A light pneumatic gripper, 0.5 kg with its load, hangs from a robot's ISO 9409-1-50-4-M6 flange, and this part joins the two; 25 are needed a year, for laboratory use. The flange is 63 mm across with a 31.5 mm recess 6.5 mm deep, and on its 50 mm circle are four M6 threads at 45° and every 90° from there, and a hole for a 6 mm dowel at 90°. The gripper's bracket has a flat top of 50 × 24 mm, its long side along 0°, with two M4 threads 40 mm apart on that line; it must be possible to take the gripper off the robot with its bracket still attached.

The bracket stays on when the gripper comes off, so its two M4 screws go in from the flange side, with their heads sunk 4.5 mm deep. The four M6 screws go in from below. Their 11 mm counterbores start 12.2 mm from the centre line, just outside the bracket's 12 mm half-width, so a key reaches them.

The disc is 71 mm across and 8.5 mm thick. That sinks the 6 mm M6 heads fully and leaves 2.5 mm under them, enough for 0.5 kg.

A pilot 3 mm high enters the recess with 0.12 mm of play, so the dowel can find its hole. The dowel is pressed into the disc and sets the angle. I turn the disc and its pilot from 6061 bar, mill the holes and anodise it black.

CAD program (build123d, mm):

```python
"""Adapter disc. Mates with ISO 9409-1-50-4-M6."""

from build123d import *

GRIP = 0.03
CLEAR = {2: 2.4, 2.5: 2.9, 3: 3.4, 4: 4.5, 5: 5.5, 6: 6.6, 8: 8.5}
HEAD = {2: 3.8, 2.5: 4.5, 3: 5.5, 4: 7, 5: 8.5, 6: 10, 8: 13}  # ISO 4762
FLANGE_CIRCLE = 50
FLANGE_SCREW = 6
RECESS = 31.5
DOWEL = 6
DISC_D, DISC, DISC_PILOT = 71, 8.5, 3
DISC_PLAY = 0.12  # of its pilot in the flange's recess, so that the dowel finds its hole
BRACKET_SCREWS = 40
DOWN = (Align.CENTER, Align.CENTER, Align.MAX)
FLIP = Rot(180, 0, 0)


def section(*corners):
    """Half the section of a round piece, from corners (diameter, z). A third number chamfers the corner, or rounds it if negative."""
    with BuildSketch(Plane.XZ) as half:
        Polygon(*[(d / 2, z) for d, z, *_ in corners], align=None)
        for d, z, size in (c for c in corners if len(c) == 3):
            corner = half.vertices().sort_by_distance((d / 2, z, 0))[0]
            if size > 0:
                chamfer(corner, size)
            else:
                fillet(corner, -size)
    return half.sketch


def drill(places, d, depth):
    """Holes that go in against each place's z."""
    with Locations(*places):
        Cylinder(d / 2, depth, align=DOWN, mode=Mode.SUBTRACT)


def bolt_circle(count, d, z, start=None):
    first = 180 / count if start is None else start
    return [Rot(0, 0, first + 360 * k / count) * Pos(d / 2, 0, z) for k in range(count)]


def flange_bolts(z):
    return [p * FLIP for p in bolt_circle(4, FLANGE_CIRCLE, z)]


def dowel_place(z):
    return Pos(0, FLANGE_CIRCLE / 2, z)


def bracket_seats(z):
    return [Pos(side * BRACKET_SCREWS / 2, 0, z) for side in (1, -1)]


DISC_WEB = 2.5
BRACKET_SCREW = 4

with BuildPart() as part:
    revolve(section((0, -DISC), (DISC_D, -DISC, 1), (DISC_D, 0, 1), (RECESS - DISC_PLAY, 0), (RECESS - DISC_PLAY, DISC_PILOT, 0.3), (0, DISC_PILOT)))
    drill(flange_bolts(-DISC), CLEAR[FLANGE_SCREW], DISC)
    drill(flange_bolts(-DISC), HEAD[FLANGE_SCREW] + 1, DISC - DISC_WEB)
    drill([dowel_place(0)], DOWEL - GRIP, DISC)
    drill(bracket_seats(0), CLEAR[BRACKET_SCREW], DISC)
    drill(bracket_seats(0), 2 * BRACKET_SCREW, BRACKET_SCREW + 0.5)

result = part.part
```
